- Turns the turret of a bomb disposal robot by driving the internal teeth of its slewing ring.
- Heights are from the deck's top face.
- Ring: module 2, 102 teeth, 20° pressure angle, teeth from 2 to 30 mm up. Its axis is 82 mm from the pinion's.
- Gearbox shaft: 20 mm, with a 25 mm shoulder 10 mm below the datum and a seat for a 6 × 6 × 32 mm key. An M5 thread in its end takes a 4 mm retaining cap.
- The drive is offered up from below, through a 57 mm hole in the deck, with the pinion already on it.
- The turret's underside is 30 mm up.
- Torque at the turret: 250 N m lasting, and 770 N m when a snagged arm makes the brake slip.
- Greased, under cover; 20 a year.

The centre distance fixes the tooth count: 102 − 2 × 82 / 2 = 20 teeth, 44 mm over the tips, which pass the deck's hole easily.

At 250 N m the teeth carry 2.5 kN. Over the 22 mm in mesh that bends them with about 170 MPa, and with about 520 MPa when the brake slips. That calls for 42CrMo4, hobbed and induction hardened, with the bore ground afterwards.

The pinion is 34 mm long although only 22 mm mesh, because the key needs the length. The pinion's 49 N m press the key's side with 75 MPa. The keyway lies under a tooth, which leaves over 4 mm of metal to the roots.

The upper ends of the teeth have a 2 mm chamfer, so that they find the ring's teeth when the drive is lifted in blind.

CAD program (build123d, mm):

```python
"""Turret pinion. The deck's top face lies at z = 416."""

import math
from build123d import *

SLEW_MODULE = 2
PINION_TEETH = 20
PINION_BORE = 20
PINION_Z = 406
PINION_W = 34
PINION_LEAD = 2
BACKLASH = 0.1
CUT = Mode.SUBTRACT


def rounded(corners):
    """The face through (point, radius) corners."""
    face = Face(Wire.make_polygon([at for at, _ in corners]))
    for at, radius in corners:
        if radius:
            face = face.fillet_2d(radius, [face.vertices().sort_by_distance(at)[0]])
    return face


def outline(points):
    """A sketch face through corners (x, y) or (x, y, radius)."""
    if sum(a[0] * b[1] - b[0] * a[1] for a, b in zip(points, [*points[1:], points[0]])) < 0:
        points = points[::-1]
    return rounded([(Vector(*p[:2]), sum(p[2:])) for p in points])


def section(points):
    """A half section (radius, z) to revolve about z."""
    return Plane.XZ * outline(points)


def block(xs, ys, zs, mode=Mode.ADD):
    with Locations([tuple(sum(span) / 2 for span in (xs, ys, zs))]):
        Box(*(abs(b - a) for a, b in (xs, ys, zs)), mode=mode)


def gear(module, teeth, addendum=1, dedendum=1.25, backlash=BACKLASH):
    """An involute spur outline, 20 degrees, with a tooth on +x."""
    pitch, pressure = module * teeth / 2, math.radians(20)
    base, tip, root = pitch * math.cos(pressure), pitch + addendum * module, pitch - dedendum * module
    involute = lambda angle: math.tan(angle) - angle
    half = lambda r: (math.pi * module / 2 - backlash) / (2 * pitch) + involute(pressure) - involute(math.acos(min(base / r, 1)))
    polar = lambda r, angle: Vector(r * math.cos(angle), r * math.sin(angle))
    foot = root + 0.25 * module
    waist = max(base, foot + 0.2 * module)
    flank = [(root, half(foot) + 0.17 * module / root), (foot, half(foot)), (waist, half(waist)), ((waist + tip) / 2, half((waist + tip) / 2)), (tip, half(tip))]
    edges = []
    for k in range(teeth):
        middle, step = 2 * math.pi * k / teeth, 2 * math.pi / teeth
        rise, fall = ([polar(r, middle + side * angle) for r, angle in flank] for side in (-1, 1))
        for side in (rise, fall):
            edges += [Edge.make_line(*side[:2]), Edge.make_line(*side[1:3]), Edge.make_three_point_arc(*side[2:])]
        edges.append(Edge.make_three_point_arc(rise[-1], polar(tip, middle), fall[-1]))
        edges.append(Edge.make_line(fall[0], polar(root, middle + step - flank[0][1])))
    face = Face(Wire(edges))
    return face if face.normal_at().Z > 0 else -face


def keyway(key, d, start, end):
    block((0, d / 2 + KEY_DEPTH[key[0]][1]), (-key[0] / 2, key[0] / 2), (start, end), CUT)


KEY_DEPTH = {6: (3.5, 2.8), 8: (4, 3.3)}  # DIN 6885: in the shaft, in the hub
PINION_KEY = (6, 6, 32)
module = SLEW_MODULE
teeth = PINION_TEETH
bore_d = PINION_BORE
key = PINION_KEY
start = PINION_Z
width = PINION_W
lead = PINION_LEAD

with BuildPart() as p:
    extrude(Pos(0, 0, start) * gear(module, teeth), width)
    r, end = bore_d / 2, start + width
    revolve(section([(0, start), (r + 0.5, start), (r, start + 0.5), (r, end - 0.5), (r + 0.5, end), (0, end)]), mode=CUT)
    keyway(key, bore_d, start, end)
    if lead:
        tip = module * (teeth + 2) / 2
        revolve(section([(tip - lead - 1, end + 1), (tip + 1, end - lead - 1), (tip + 1, end + 1)]), mode=CUT)

result = p.part
```
